A mower's dozer blade swings on two arms, and this is the bearing housing in one of them. Measure inward from the frame plate that holds the pivot pin.

- Arm: rectangular steel tube, 25.4 mm wide, 38.1 mm high, 2 mm wall. It lies from 12.1 to 37.5 mm and can be drilled to suit.
- Pin: 12 mm, held only by the frame plate; its circlip sits at 43.1 mm.
- Bushes: two flanged plastic ones, 14 mm outside, 12 mm long including a flange 1 mm thick and 20 mm across.
- Load: 4.1 kN fore and aft when the blade pushes.
- Slow swing of 22°, in mud.
- Yearly number: 800.

The thin tube can't hold a bush, so a solid sleeve passes through both of its walls and is welded in. It is turned from 22.2 mm S235 bar, which welds well to the arm.

Between frame plate and circlip there are 43.1 mm, of which the bush flanges take 2. The boss is 39.85 mm long and leaves about 1.2 mm of play. It stands out of the arm on both sides, further toward the frame plate, because a pin held on one side bends less when its load is close to the plate.

The bushes sit at the far ends, with their middles about 30 mm apart, and keep the arm square to the pin. The 14 mm bore leaves a wall of 4.1 mm and has a 0.4 mm lead at each end for pressing. It is reamed after welding, so both seats end up round and in line.

The part in OpenSCAD (millimetres):

```openscad
// Dozer boss.
//
// The pin's axis is z, and z = 0 is the boss's middle, 21.6 mm inward from the frame plate.
// The _Y sizes are measured from the machine's middle; NOSE_Y is the frame plate's inner face.

$fn = 96;

SHEET = 3.04;
PLATE = 4.76;
HEAVY = 6.35;
SMALL_BAR = 22.225;
SIDE_Y = 308;
RAIL_Y = 268;
INNER_Y = SIDE_Y - SHEET;
NOSE_Y = INNER_Y - PLATE;
PIVOT_SHIM = 2;
BUSH_FLANGE = 1;
SHIM_PLAY = 0.3;
CRANK_Y = RAIL_Y - BUSH_FLANGE - PIVOT_SHIM - SHIM_PLAY;
CRANK_IN = CRANK_Y - HEAVY;
BUSH_SEAT = 14;
CRANK_GRIP = SIDE_Y + BUSH_FLANGE - CRANK_IN + 0.2;
DOZER_BOSS_Y = [SIDE_Y - CRANK_GRIP + 1.5, NOSE_Y - 1.7];

module dozer_boss() {
    half = (DOZER_BOSS_Y[1] - DOZER_BOSS_Y[0]) / 2;
    rotate_extrude()
        polygon([
            [BUSH_SEAT / 2 + 0.4, half],
            [SMALL_BAR / 2, half],
            [SMALL_BAR / 2, -half],
            [BUSH_SEAT / 2 + 0.4, -half],
            [BUSH_SEAT / 2, 0.4 - half],
            [BUSH_SEAT / 2, half - 0.4]
        ]);
}

dozer_boss();
```
